This is the inboard wall of a rubber-track frame; 200 a year, two per carrier. Coordinates are x forward and z up from the ground.

- Five roller axles, 25 mm diameter, at z 111 and x -622, -305, 12, 322 and 600. Each may load the plate with 10 kN.
- Drive axis at (-718, 366): a collar, 260 outside and 250 inside, is welded to the inboard face, and a 249.4 mm ring sits within your plate. Peak torque is 3000 N m.
- Fork tubes, 180 x 80 with 12 mm corners, pass at x -446 and 166, z 211.
- A cross plate at x 166 to 186, from z 251 to 402, brings in 43 kN of track tension.
- Three 10 mm ribs from the hull are welded to the inboard face, centred on x -270, 40 and 520, from z 230 to 420. On the outboard face the frame's roof is welded at z 402 to 410, and a sloping mud cover at z 448 to 454, from x -265 to 190. That face also takes a 12 mm end rib at x -521 to -509, from z 251 to 470, and two 15 mm rails for the idler's fork, centred on z 282 and 368, from x 585 to 770.

Stay inside the track's loop: z 46 at the bottom, 158 mm round the drive axis, 135 mm round (725, 325). Expect mud and stones.

One flat 10 mm S355 plate, laser-cut, can hold every interface in a single weldment. An axle's 10 kN on a 25 mm hole gives 10,000 / (25 × 10) = 40 MPa bearing pressure. Welding will pull the frame, so the axle holes are drilled and reamed in line afterwards.

The lower edge runs at z 115 and drops in lobes to z 75 round the axles, leaving 23.5 mm of steel under each hole and 29 mm above the track. Round the drive the plate has a 140 mm radius. That leaves a 10 mm land outside the collar for its weld and stays 18 mm inside the track.

Four windows between z 280 and 385 take out about 6 kg. I leave the plate whole between x 160 and 215, because the tension enters there. Their 35 mm corners avoid sharp notches.

CAD program (build123d, mm):

```python
"""Inner plate, drawn flat: x is forward, y is the height above the ground (the brief's z), and z is the thickness."""

import math
from build123d import *

TRACK_T = 46
SPROCKET_X = -718
SPROCKET_Z = 366
ROLLER_XS = (-622, -305, 12, 322, 600)
ROLLER_D = 130
ROLLER_Z = TRACK_T + ROLLER_D / 2
AXLE_HOLE = 25
INNER_T = 10
FRAME_BOTTOM = 115
FRAME_FRONT = 782
LOBE_R = 36
POCKET_XS = (-446, 166)
POCKET_Z = 211
POCKET = (180, 80)
POCKET_R = 12
SHED_X = (-265, 190)
LIGHTENING_XS, LIGHTENING_Z = ((-485, -300), (-240, 10), (70, 160), (215, 490)), (280, 385)
COLLAR_D = 260
COLLAR_WALL = 5
COLLAR_BORE = COLLAR_D - 2 * COLLAR_WALL


def outline(*corners):
    """A closed outline through (u, v) corners; a third number rounds that corner."""
    way = 1 if sum(a[0] * b[1] - a[1] * b[0] for a, b in zip(corners, corners[1:] + corners[:1])) > 0 else -1
    with BuildSketch() as sketch:
        Polygon(*[c[:2] for c in corners[::way]], align=None)
        for u, v, *radius in corners:
            if radius:
                fillet(sketch.vertices().sort_by_distance((u, v, 0))[0], radius[0])
    return sketch.sketch


def drill(points, d, plane=Plane.XY, depth=None):
    """Holes through the piece being built, square to plane; with depth, only that far to either side of it."""
    with BuildSketch(plane) as holes:
        with Locations(*points):
            Circle(d / 2)
    extrude(holes.sketch, amount=depth or 2000, both=True, mode=Mode.SUBTRACT)


AXLES = [(x, ROLLER_Z) for x in ROLLER_XS]
LOBE_Z = ROLLER_Z - LOBE_R
REAR_LOBE = [(-674, 158, 22), (-664, LOBE_Z, 34), (-596, LOBE_Z, 30), (-558, FRAME_BOTTOM, 40)]
FRONT_LOBE = [(538, FRAME_BOTTOM, 30), (578, LOBE_Z, 30), (634, LOBE_Z, 32), (648, 172, 40)]
FRAME_SOLE = [*REAR_LOBE, *[c for x in ROLLER_XS[1:-1] for c in ((x - 66, FRAME_BOTTOM, 40), (x - 22, LOBE_Z, 36), (x + 22, LOBE_Z, 36), (x + 66, FRAME_BOTTOM, 40))],
              *FRONT_LOBE, (FRAME_FRONT, 252, 20)]


def pocket_holes():
    with BuildSketch() as sketch:
        with Locations(*[(x, POCKET_Z + 0.3) for x in POCKET_XS]):  # the pockets lie on their holes' lower edges
            RectangleRounded(POCKET[0] + 0.6, POCKET[1] + 0.6, POCKET_R + 0.3)
    return sketch.sketch


ear = 140  # radius round the drive's seat
with BuildPart() as plate:
    with BuildSketch():
        add(outline(*FRAME_SOLE[1:], (FRAME_FRONT, 422, 10), (300, 422, 60), (SHED_X[1], 462, 60), (-270, 476), (SPROCKET_X, SPROCKET_Z + ear),
                    (SPROCKET_X - ear * math.cos(math.radians(40)), SPROCKET_Z - ear * math.sin(math.radians(40))), (-674, 140, 22)))
        with Locations((SPROCKET_X, SPROCKET_Z)):
            Circle(ear)
            Circle(COLLAR_BORE / 2, mode=Mode.SUBTRACT)
        add(pocket_holes(), mode=Mode.SUBTRACT)
        for a, b in LIGHTENING_XS:
            with Locations(((a + b) / 2, sum(LIGHTENING_Z) / 2)):
                RectangleRounded(b - a, LIGHTENING_Z[1] - LIGHTENING_Z[0], 35, mode=Mode.SUBTRACT)
    extrude(amount=INNER_T)
    drill(AXLES, AXLE_HOLE)

result = plate.part
```
